Needed: 100 a year of the piece that holds a leaning lute's neck at the top of a stand's post.

Datum: the middle of the neck's back, at the height of your piece. The neck is 32 mm wide and 33 mm deep with a round back, and its strings stand up to 5 mm in front of its face. It will rest on a 2 mm felt lining that gives 0.2 mm. The post's front face is 23.8 mm behind the datum, parallel to the neck. That face is flat over 14 mm of width, from 23 mm below the datum to 18 mm above. The post is 28 mm deep and has two countersunk holes for 3.5 mm wood screws from behind, 8 mm above and below the datum.

The player lifts the neck straight out forward with one hand, often without looking. Allow for the instrument's whole weight, 22 N, sideways at the tip.

I make this a U routed from 38 mm beech, with 5 mm rounded edges and lacquer. The gap is 45 mm. With felt on both sides 41 mm remains for a 32 mm neck, so there is 4.5 mm of play each way for a hand that isn't aiming.

The prongs reach 54 mm from the bottom of the gap. That is 19 mm past the neck's face and 14 mm past the strings, so a sideways push cannot roll the neck out. They are 16 mm thick: 22 N at the tip gives 22 × 54/(38 × 16²/6) = 0.7 MPa, a little more with the rounded edges.

The wood behind the gap is 22 mm thick. Its rear corners are rounded until a 14 mm flat is left, the same width as the post's. The fork is glued there and held by two 45 mm screws, which enter it by 17 mm. The pilot holes are 18 mm deep and stop short of the gap.

The part in CadQuery (millimetres):

```python
"""Fork."""

import cadquery as cq

FORK_T = 38
FORK_W = 77
FORK_GAP = 45
FORK_DEEP = 54
FORK_EDGE = 5
FORK_TIP = 7
FORK_BACK, FORK_FLAT, FORK_SCREWS = 22, 14, (-8, 8)
POST_TOP = 28
SCREW = (3.5, 45)
PILOT = 0.7
PILOT_DEEP = SCREW[1] + 1


def drilled(d, depth):
    """A drilled hole with its point, from z = 0 down."""
    return (
        cq.Workplane("XZ")
        .polyline([(0, 0), (0, -depth - 0.3 * d), (d / 2, -depth), (d / 2, 0)])
        .close()
        .revolve(360, (0, 0, 0), (0, 1, 0))
    )


def pilot():
    return drilled(PILOT * SCREW[0], PILOT_DEEP)


def fork_outline():
    """From the bottom of the gap, the prongs toward -y."""
    gap = (
        cq.Workplane("XY")
        .center(0, -FORK_DEEP)
        .slot2D(2 * FORK_DEEP, FORK_GAP, 90)
        .extrude(FORK_T, both=True)
    )
    return (
        cq.Workplane("XY")
        .center(0, (FORK_BACK - FORK_DEEP) / 2)
        .rect(FORK_W, FORK_DEEP + FORK_BACK)
        .extrude(FORK_T / 2, both=True)
        .edges("|Z and >Y")
        .fillet((FORK_W - FORK_FLAT) / 2)
        .cut(gap)
        .edges("|Z and <Y")
        .fillet(FORK_TIP)
    )


part = fork_outline().faces("|Z").edges().fillet(FORK_EDGE)
for z in FORK_SCREWS:
    part = part.cut(
        pilot().rotate((0, 0, 0), (1, 0, 0), -90).translate((0, FORK_BACK + POST_TOP, z))
    )

result = part
```
